Design the gripping end of a rover's finger. Two fingers close on stones and sample tubes 20 to 60 mm across, weighing up to 0.1 kg.

Datum: the finger's pivot, x toward the tip, y away from the other finger.
- The finger is a flat 3 mm plate. It has M3 holes at (81.5, 49) and (105.5, 29.5), and its own tip ends near (139, 10).
- The finger turns from 11.5° inward to 23.5° outward of this position. The other one mirrors it about the plane y = -25.5, and the two must not collide.
- Each tip presses with 4.9 N.
- The plate's thin edge alone would let a round sample roll, so a taller contact is wanted.
- The same piece, turned over, should serve both fingers.
- Dry sand. Four a year.

What is missing is height, so I set a solid block, 17 mm tall, on the plate. It has one outline all the way up, prints flat without supports, and can be turned over for the other finger. ABS is tough enough for stones, and a worn tip is simply printed again.

The block follows the line of the two screws and runs on to (140, 9). Its inner side is hollowed between the point at (134, 3.5) and a heel near x = 101, so a round sample of 40 mm or more can lie in the hollow. A smaller one is pinched between the two points. The corners there are rounded to 1 mm. Turned 11.5° inward, the point stops a little over 2 mm short of the middle plane, so the tips never meet.

At the front screw, 4.9 N on a lever of 29 mm gives 0.14 N m, under 1 MPa in a section about 11 by 17 mm less the hole. Three 2.5 mm holes also run through the block.

The part in build123d (millimetres):

```python
"""Fingertip."""

from math import atan2, cos, degrees, radians, sin
from build123d import *

M3_HOLE = 3.4
TIP_SCREWS, TIP_H, TIP_R = [(81.5, 49), (105.5, 29.5)], 17, 5.5
TIP_EDGE = [(140, 9), (134, 3.5), (118, 13), (109, 14), (101, 13), (100, 16), (106, 21.5)]


def polygon(points, mode=Mode.ADD):
    turning = sum(a[0] * b[1] - b[0] * a[1] for a, b in zip(points, [*points[1:], points[0]]))
    Polygon(*(points if turning > 0 else points[::-1]), align=None, mode=mode)


def disc(d, *centres, mode=Mode.ADD):
    with Locations(*centres):
        Circle(d / 2, mode=mode)


def holes(d, *centres):
    disc(d, *centres, mode=Mode.SUBTRACT)


def polar(r, angle):
    return r * cos(radians(angle)), r * sin(radians(angle))


def plate(outline, thickness):
    with BuildPart() as part:
        extrude(outline, amount=thickness, dir=(0, 0, 1))
    return part.part


heel, middle = TIP_SCREWS
way = degrees(atan2(middle[1] - heel[1], middle[0] - heel[0]))
beside = lambda at, turn: tuple(a + b for a, b in zip(at, polar(TIP_R, way + turn)))
with BuildSketch() as outline:
    polygon([beside(heel, 90), *TIP_EDGE, beside(middle, -90), beside(heel, -90)])
    fillet(outline.vertices().filter_by(lambda corner: corner.X > middle[0] - TIP_R - 1 and corner.Y < middle[1] - 10), 1)
    disc(2 * TIP_R, heel)
    holes(M3_HOLE, *TIP_SCREWS)
    holes(2.5, *((heel[0] + x, heel[1] + y) for x, y in (polar(along, way) for along in (8, 23, 39))))

result = plate(outline.sketch, TIP_H)
```
